- Job: carries the arm of a small window wiper on its motor's shaft, outside a camera pod.
- Datum: the pod's front face, on the shaft's axis.
- Shaft: round, 4 mm, ending 10 mm in front of the face.
- Arm: a spring strip 0.4 thick whose end is 8 mm wide. It lies 9 mm in front of the face, with a 4.1 mm hole over the shaft and a 3.2 mm hole 10.5 mm from it.
- Torque: 0.04 N m to drag the blade; the motor is rated at 0.3 and peaks at 0.6.
- It swings through 100° and must not rub on the face.
- The arm is changed with a hex key when the blade wears.
- Rain, ice, sun. 100 a year.

The arm has two holes, so it needs two supports: the shaft's own end, which passes through the strip and centres it, and a screw 10.5 mm away that stops it turning. The hub joins the two. It is a round boss of 12 mm with a nose 8 mm wide, matching the strip, and 4 mm fillets between.

It is 6 mm high and sits from 3 to 9 mm in front of the pod. That keeps it off the face and leaves 1 mm of shaft standing out to locate the arm.

An M3 thread goes right through the nose for the arm's screw. A second M3 thread runs in from the side away from the arm, for a set screw on the shaft. Dragging the blade puts 0.04/0.002 = 20 N on that grip. A blade frozen fast puts up to 0.6/0.002 = 300 N on it, which is to be tested.

It is milled from 6061 flat bar.

The part in build123d (millimetres):

```python
"""Wiper hub; z = 0 is its back, 3 mm in front of the pod's face, and the arm points to +y."""

from build123d import *

Y = Vector(0, 1, 0)
Z = Vector(0, 0, 1)
ON_BASE = (Align.CENTER, Align.CENTER, Align.MIN)
WIPER_HUB = 6
WIPER_SCREW = 10.5
PITCH = {3: 0.5, 4: 0.7, 5: 0.8, 6: 1, 8: 1.25}


def facing(points, way):
    return [Plane(p, z_dir=way).location for p in points]


def rounds(points, way, diameter, length, mode=Mode.ADD):
    with Locations(*facing(points, way)):
        Cylinder(diameter / 2, length, align=ON_BASE, mode=mode)


def holes(points, way, diameter, depth):
    rounds(points, way, diameter, depth, Mode.SUBTRACT)


def tapped(points, way, size, depth, blind=True):
    holes(points, way, size, depth)
    if blind:
        holes(points, way, size - PITCH[size], depth + 3 * PITCH[size])


with BuildPart() as hub:
    with BuildSketch():
        Circle(6)
        with Locations((0, WIPER_SCREW / 2)):
            SlotCenterToCenter(WIPER_SCREW, 8, rotation=90)
        fillet([v for v in vertices() if 0 < v.Y < 6], 4)
    extrude(amount=WIPER_HUB)
    holes([(0, 0, 0)], Z, 4, WIPER_HUB)
    tapped([(0, WIPER_SCREW, 0)], Z, 3, WIPER_HUB, blind=False)
    tapped([(0, 0, WIPER_HUB / 2)], -Y, 3, 8, blind=False)

result = hub.part
```
